One worm gear motor raises both sides of a mower's cutting deck, and this shaft links them. Datum: the mower's middle plane; distances run along the shaft.

- The motor's hollow shaft, 8 mm bore, lies from 27 to 70.7 on the left. A 3 mm cross pin at 31 joins the two. Its long end points forward, as the levers do, and works the home switch at the lowest cut, so its angle to the levers matters.
- The tub's side walls have 8.1 mm holes and end at ±75.4. A 3 mm wide V-ring stands outside each.
- A lever 8 mm wide follows on each side, its inner face at ±78.4. Its bore is round with a flat 3 mm from the axis, and an M4 set screw locks it. Both levers must point the same way.
- Brackets at ±94.7 limit the length: the levers go on once the shaft is in, through the gap between its ends and the brackets. Pivot pins on the same axis then reach in to ±89.7.

The motor gives 9 N m at peak, shared by both levers. Each then carries 150 N, acting at ±111. The ends are outside, in wet grass. 20,000 a year.

The motor's bore fixes the thickness at 8 mm, so what remains is to check it and to place the levers. Drawn 304 rod has the right diameter already and resists wet grass; it is cut to 172 mm and chamfered at both ends, so that seals and levers slide on.

Each end has a flat 1 mm deep that starts at ±78.4. Its shoulder stops the lever there, which leaves the V-ring its 3 mm. Both flats are milled in one set-up, so the levers stand in line and the deck stays level from side to side.

The load acts 32.6 mm outside the shoulder: 150 × 32.6 = 4.9 N m, and with 42 mm³ of section modulus at the flat, about 117 MPa in bending.

A 3 mm hole at 31 mm, square to the direction the flats face, takes the cross pin. At 9 N m the pin carries 9 / 0.008 = 1,125 N at each side of the shaft.

The part in CadQuery (millimetres):

```python
"""Cross shaft. Lifts both sides of the deck alike. z runs along it, y down; each lever stops on the shoulder of its flat."""

import math
import cadquery as cq

LINK_RISE = 50
ARM_Z = 112
LINK_Z = ARM_Z + LINK_RISE
DRAFT = 1
LEAD_IN = 0.6
RIM_Z = 195
NECK_Y = 76
SEAL_FITTED = 3  # V-ring V-8A, 3.7 wide when free, as it stands between wall and lever
LEVER_Y = round(NECK_Y - (RIM_Z - LINK_Z) * math.tan(math.radians(DRAFT)) + SEAL_FITTED, 1)
LEVER_W = 8
LIFT_SHAFT = 8
LIFT_FLAT = 7
SHAFT_END, LIFT_PIN, LIFT_PIN_Y = 86, (3, 28), 31  # the pin drives the shaft, and its long end works the home switch


flats = (
    cq.Workplane("XY")
    .pushPoints([(0, LIFT_FLAT, side * (LEVER_Y + LEVER_W / 2)) for side in (1, -1)])
    .box(LIFT_SHAFT, LIFT_SHAFT, LEVER_W)
)
pin_hole = (
    cq.Workplane("YZ")
    .center(0, LIFT_PIN_Y)
    .circle(LIFT_PIN[0] / 2)
    .extrude(LIFT_SHAFT, both=True)
)
shaft = (
    cq.Workplane("XY")
    .cylinder(2 * SHAFT_END, LIFT_SHAFT / 2)
    .edges("%CIRCLE")
    .chamfer(LEAD_IN)
    .cut(flats)
    .cut(pin_hole)
)

result = shaft
```
